- Lowest tie of the outer leg frame under a box conveyor. It also bears the outer end of a roller lane.
- It is welded between two 50 mm square legs whose facing sides are 1,055 mm apart. Measure from the first leg's face.
- Two feet of the roller lane stand on its top, at 45 to 105 mm and 545 to 605 mm. The top must be 165 mm above the floor.
- A 50 mm square frame runner is welded to its tower side, centred at 750 mm and 140 mm above the floor.
- The legs' lower ends are at 115 mm; nothing may hang below them.
- Load: 500 N down at each foot.
- Rolled about an indoor hall on castors. Quantity: 40 a year.

Top and underside leave 50 mm of height, the same as the runner that meets the side. A 50 × 50 × 3 mm S235 tube fills that height and gives the runner a full face to weld to.

As a check I ignore the runner's support and treat the rail as a simple beam, 1,105 mm between leg centres. The two feet then give about 160 Nm under the second one. With a section modulus near 7,900 mm³, that is 20 MPa, so 3 mm of wall is ample.

The tube is sawn square to 1,055 mm. The lane's feet only rest on it, so the top stays undrilled. The one hole is a 4 mm vent in the underside, 150 mm from the end, because welding closes both ends.

CAD program (OpenSCAD, mm):

```openscad
// Leg base rail; y = 0 is the first leg's face, z = 0 the tube's middle, 140 mm above the floor.

$fn = 96;

TUBE = 50;
TUBE_WALL = 3;
TUBE_R = 5;
VENT_D = 4;
VENT_AT = 150;
HALF = TUBE / 2;
LEG_Y = [-350, 755];
LEG_SPAN = LEG_Y[1] - LEG_Y[0] - TUBE;
eps = 0.1;

module rounded_square(size, r) {
    offset(r = r) square(size - 2 * r, center = true);
}

module tube_section() {
    difference() {
        rounded_square(TUBE, TUBE_R);
        rounded_square(TUBE - 2 * TUBE_WALL, TUBE_R - TUBE_WALL);
    }
}

// A length of frame tube along y, with the vent that welding needs.
module tube(length) {
    difference() {
        rotate([-90, 0, 0])
            linear_extrude(length) tube_section();
        translate([0, VENT_AT, -HALF - eps])
            cylinder(d = VENT_D, h = TUBE_WALL + 2 * eps);
    }
}

tube(LEG_SPAN);
```
